A Ø18 welding cable runs up the outside of a robot's lower arm and must be held there at two places. At each, the cable wears a split rubber sleeve, Ø22 outside and 26 mm long. It lies on a flat machined pad, 65 × 17 mm with round ends, with two M5 threads 48 mm apart across the cable.

Design the holder. It must grip the sleeve without cutting it and cover no more than 70 × 20 mm of the arm's side. Allow 50 N sideways from the free loop of cable, acting 11 mm above the pad. Spatter and grinding dust reach it, and crews knock against it. Yearly need: 800.

A bent strip does this in one piece. It is laser cut from 2 mm stainless 304, which needs no paint that cable and spatter could wear off, and tumbled to take the burrs away from the rubber.

The channel is 22 mm wide inside and 21 mm high, so screwing it down squeezes the Ø22 sleeve by 1 mm. The strip is 16 mm wide; the 26 mm sleeve therefore stands out 5 mm on each side and keeps the cable off the edges. All four bends have a 2 mm inside radius.

The feet have Ø5.5 holes at 48 mm and end 7 mm beyond them, for 62 mm overall; only their square corners pass the pad's round ends. If one leg took the whole 50 N at 11 mm, its stress would be 550/(16 × 2²/6) = 52 MPa, well below yield.

The part in FreeCAD (millimetres):

```python
"""Cable saddle."""

import FreeCAD as App
import Part
from FreeCAD import Vector

CLEAR = {3: 3.4, 4: 4.5, 5: 5.5, 6: 6.6, 8: 9, 10: 11, 12: 13.5}
TROUGH = dict(signal=(10, 104), power=(20, 121), weld=(18, 142))
SADDLE_SPAN = 48


def rounded(corners, y):
    """A face in the XZ plane at y, from square corners (x, z, radius)."""
    points = [Vector(x, y, z) for x, z, r in corners]
    bends = []
    for i, (x, z, r) in enumerate(corners):
        p = points[i]
        before = (points[i - 1] - p).normalize()
        after = (points[(i + 1) % len(points)] - p).normalize()
        centre = p + (before + after) * r
        middle = centre - (before + after).normalize() * r
        bends.append((p + before * r, middle, p + after * r, r))

    edges = []
    for i, (start, middle, end, r) in enumerate(bends):
        edges.append(Part.LineSegment(bends[i - 1][2], start).toShape())
        if r:
            edges.append(Part.Arc(start, middle, end).toShape())
    return Part.Face(Part.Wire(edges))


WELD_CABLE_D, SADDLE_T, SADDLE_W, LINING = TROUGH["weld"][0], 2, 16, 2
SADDLE_H = WELD_CABLE_D + 2 * LINING - 1  # squeezes the liner
SADDLE_LEG, SADDLE_END = WELD_CABLE_D / 2 + LINING + SADDLE_T / 2, SADDLE_SPAN / 2 + 7

# bent at an inside radius of one thickness
INSIDE, OUTSIDE = SADDLE_T, 2 * SADDLE_T
LEG_IN, LEG_OUT = SADDLE_LEG - SADDLE_T / 2, SADDLE_LEG + SADDLE_T / 2
SADDLE = [
    (-SADDLE_END, 0, 0),
    (-LEG_IN, 0, OUTSIDE),
    (-LEG_IN, SADDLE_H, INSIDE),
    (LEG_IN, SADDLE_H, INSIDE),
    (LEG_IN, 0, OUTSIDE),
    (SADDLE_END, 0, 0),
    (SADDLE_END, SADDLE_T, 0),
    (LEG_OUT, SADDLE_T, INSIDE),
    (LEG_OUT, SADDLE_H + SADDLE_T, OUTSIDE),
    (-LEG_OUT, SADDLE_H + SADDLE_T, OUTSIDE),
    (-LEG_OUT, SADDLE_T, INSIDE),
    (-SADDLE_END, SADDLE_T, 0),
]

saddle = rounded(SADDLE, SADDLE_W / 2).extrude(Vector(0, -SADDLE_W, 0))
for x in (-SADDLE_SPAN / 2, SADDLE_SPAN / 2):
    saddle = saddle.cut(Part.makeCylinder(CLEAR[5] / 2, 4 * SADDLE_T, Vector(x, 0, -2 * SADDLE_T)))

result = saddle
Part.show(result)
```
